This is the fixed ring of a slewing ring, 1,000 a year. Heights are from its underside, which sits on a base with a 170 mm spigot and eighteen M14 bolts on 202 mm. Two rows of 52 balls, 12 mm across, run round it on a 250 mm circle at 21 and 41 mm, with 0.15 mm axial play at most, under 250 kN down, or 90 kN with 14 kN m tilt and 40 kN sideways. The turning ring's wall is at radius 125.5 mm. Balls and 11.6 x 7 mm spacers enter from the bore, through holes then shut by two 13.97 mm plugs midway between bolts. A 1:50 taper pin, 8 x 45 mm, locks both from above at radius 99 mm, head at 51.5 mm. One seal's foot needs a 3 x 5 mm deep groove at 5.5 mm; another's lip rubs on the top face at 52 mm.

High ball loads call for hard tracks on a tough body, so I turn it from a rolled 42CrMo4 ring and induction harden only the tracks, then grind them.

- Each track is a pointed arch of 6.35 mm arcs. The balls touch 45 degrees up and down, so both rows carry weight, lift and tilt.
- The outer wall is at radius 124.5 mm, 1 mm from the turning ring.
- The filling holes are 14 mm, enough for a spacer lying crosswise. They leave 2.5 mm of steel to the nearest bolt holes, the thinnest wall here.
- Hardening leaves a soft stretch in each track. I put both at the filling holes and hollow them 0.3 mm, so balls cross the plug joints unloaded.
- The taper hole runs right through, so a drift can drive the pin out from below.
- The top outer edge is broken by only 0.5 mm, which leaves the lip a wide face. The other edges have 1.5 mm.

The part in CadQuery (millimetres):

```python
"""Inner ring."""

from math import sqrt
import cadquery as cq

BORE_D = 170
RING_H, STEP = 52, 10                    # the outer ring stands STEP higher than the inner
PITCH_R, GAP = 125, 1                    # ball circle and gap between the rings
MIDDLE = (RING_H + STEP) / 2
EDGE, BREAK = 1.5, 0.5                   # chamfers: free edges, and edges under a seal
BOLTS, BOLT_D, BOLT_CHAMFER = 18, 16, 1  # flanges for M14 bolts
INNER_PCD = 202
HALF_PITCH = 180 / BOLTS                 # the plug holes lie midway between bolt holes
ROW_PITCH = 20
ROWS = {"lower": MIDDLE - ROW_PITCH / 2, "upper": MIDDLE + ROW_PITCH / 2}
TRACK_R, ARCH = 6.35, 0.24               # arc centres lie ARCH off both ways: 45 degree contact, 0.06 axial play
FURROW_R, FURROW_AT = 1.5, 5.1           # grease furrow at the point of the arch
RELIEF = 0.3                             # each gap is ground hollow, so that balls cross it unloaded
RELIEF_R = 160                           # the hollow's arc: it runs out into the hard track at 2 degrees
PLUG_HOLE = 14
PLUG_LEAD = 0.6
PIN_D, TAPER = 8, 1 / 50
PIN_AT, PIN_MOUTH, PIN_HEAD = 99, 10, RING_H - 0.5
PIN_L, PIN_GRIP = 45, 0.01               # interference when driven home
GROOVE_AT, GROOVE_W, GROOVE_DEPTH = 4.5, 3, 5    # GROOVE_AT is down from the turning ring's underside, where this seal's lip rubs


def arches(r, z):
    """The pointed arches round one ball."""
    tip = sqrt(TRACK_R**2 - ARCH**2) - ARCH
    mid = TRACK_R * sqrt(0.5) - ARCH
    return (
        cq.Workplane("XZ", origin=(r, 0, z))
        .moveTo(tip, 0)
        .threePointArc((mid, mid), (0, tip))
        .threePointArc((-mid, mid), (-tip, 0))
        .threePointArc((-mid, -mid), (0, -tip))
        .threePointArc((mid, -mid), (tip, 0))
        .close()
    )


def track(z):
    """The arches, swept round the ring."""
    return arches(PITCH_R, z).revolve(360, (-PITCH_R, 0, 0), (-PITCH_R, 1, 0))


def furrow(z):
    """The grease furrow of one track."""
    return (
        cq.Workplane("XZ", origin=(0, 0, z))
        .moveTo(PITCH_R - FURROW_AT, 0)
        .circle(FURROW_R)
        .revolve(360, (0, 0, 0), (0, 1, 0))
    )


def relief(z):
    """The hollow over a soft gap that lies on +x."""
    centre = PITCH_R - RELIEF - RELIEF_R  # the relief's axis, off the bearing's
    return (
        arches(centre + RELIEF_R, z)
        .revolve(30, (-RELIEF_R, 0, 0), (-RELIEF_R, 1, 0))
        .rotate((centre, 0, 0), (centre, 0, 1), -15)
    )


def ring_body():
    """A ring from z = 0, with its tracks, seal groove and bolt holes."""
    free_r = BORE_D / 2
    wall_r = PITCH_R - GAP / 2
    groove_z = STEP - GROOVE_AT
    body = (
        cq.Workplane("XZ")
        .polyline([
            (free_r + EDGE, 0),
            (wall_r - EDGE, 0),
            (wall_r, EDGE),
            (wall_r, groove_z - GROOVE_W / 2),
            (wall_r - GROOVE_DEPTH, groove_z - GROOVE_W / 2),
            (wall_r - GROOVE_DEPTH, groove_z + GROOVE_W / 2),
            (wall_r, groove_z + GROOVE_W / 2),
            (wall_r, RING_H - BREAK),
            (wall_r - BREAK, RING_H),
            (free_r + EDGE, RING_H),
            (free_r, RING_H - EDGE),
            (free_r, EDGE),
        ])
        .close()
        .revolve(360, (0, 0, 0), (0, 1, 0))
    )
    for z in ROWS.values():
        body = body.cut(track(z)).cut(furrow(z)).cut(relief(z))
    bolt_holes = (
        cq.Workplane("XY")
        .polarArray(INNER_PCD / 2, HALF_PITCH, 360, BOLTS)
        .circle(BOLT_D / 2)
        .extrude(RING_H)
    )
    return (
        body.cut(bolt_holes)
        .faces("<Z or >Z")
        .edges(cq.selectors.RadiusNthSelector(0))
        .chamfer(BOLT_CHAMFER)
    )


def plug_hole(z):
    """A radial hole from the bore to the track, with a lead for the plug."""
    r, depth = PLUG_HOLE / 2, PITCH_R - BORE_D / 2
    return (
        cq.Workplane("XZ", origin=(BORE_D / 2, 0, z))
        .polyline([
            (-PLUG_LEAD, 0),
            (-PLUG_LEAD, r + PLUG_LEAD),
            (0, r + PLUG_LEAD),
            (PLUG_LEAD, r),
            (depth, r),
            (depth, 0),
        ])
        .close()
        .revolve(360, (0, 0, 0), (1, 0, 0))
    )


def pin_hole_r(z):
    """Radius of the taper hole at a height in the inner ring."""
    return (PIN_D - PIN_GRIP + (z - PIN_HEAD + PIN_L) * TAPER) / 2


def taper_hole():
    """One cone through ring and plugs, open below for a drift."""
    return cq.Workplane(
        obj=cq.Solid.makeCone(pin_hole_r(0), pin_hole_r(RING_H), RING_H, cq.Vector(PIN_AT, 0, 0))
    )


ring = ring_body()
for z in ROWS.values():
    ring = ring.cut(plug_hole(z))
ring = (
    ring.copyWorkplane(cq.Workplane("XY", origin=(0, 0, RING_H)))
    .pushPoints([(PIN_AT, 0)])
    .cskHole(2 * pin_hole_r(0), PIN_MOUTH, 90, depth=PIN_MOUTH / 2)
    .cut(taper_hole())
)

result = ring
```
